- Part of a transformer tank's cover, where four low-voltage bushings pass through it. Three carry 909 A each at 50 Hz, the fourth is the neutral.
- The cover is an 8 mm plate of mild steel. It will be cut out to suit this part, and the joint must hold oil.
- Datum: the middle of the bushing row, on the cover's top.
- Bushings at −285, −95, 95 and 285 along the row. Each has a 54 mm spigot, for the standard hole of 56. A gasket of 88 mm outside diameter lies on top, and an insulator of 84 mm bears from below.
- Room: 420 along the row to each side, and 90 across it to each side.
- Hot oil beneath, at up to 35 kPa. Air above.
- One per transformer, 200 a year.

Alternating current through a hole in mild steel magnetises the ring of metal around it, and that ring heats. At the edge of a 56 mm hole 909 A makes a field of 909 / (π × 0.056) = 5200 A/m. So the plate around these bushings is stainless steel 304, which is hardly magnetic.

- **One plate for all four:** steel closes only around the whole row, where the currents of the three phases and the neutral add up to nothing. No steel ring encloses a single stem.
- **Size, 700 x 120 mm:** the gaskets stay 16 mm from the long edges and 21 mm from the ends, so the weld does not run under a sealing face.
- **Thickness, 8 mm:** as the cover, so both faces lie flush and the weld joins equal edges.
- **Corners, 10 mm radius:** the weld runs round without a stop.
- **Holes:** four of 56 mm, 190 mm apart.

The outline is flat, so it is simply cut from plate. It is painted after welding, with the gasket seats masked.

The model, in OpenSCAD:

```openscad
// Cover inset. Stainless, so that no magnetic ring closes round one LV stem.
// Its underside lies on z = 0; the brief's datum, on the cover's top, is at z = COVER_T.

$fn = 96;

COVER_T = 8;
LV_BUSHING_X = [for (k = [0:3]) (k - 1.5) * 190];
LV_INSET = [700, 120];
LV_INSET_R = 10;
LV_HOLE_D = 56;  // tank hole 1/1250
eps = 0.01;

module rounded_rectangle(size, r) {
    offset(r = r)
        square([size[0] - 2 * r, size[1] - 2 * r], center = true);
}

difference() {
    linear_extrude(height = COVER_T)
        rounded_rectangle(LV_INSET, LV_INSET_R);

    for (x = LV_BUSHING_X)
        translate([x, 0, -eps])
            cylinder(d = LV_HOLE_D, h = COVER_T + 2 * eps);
}
```
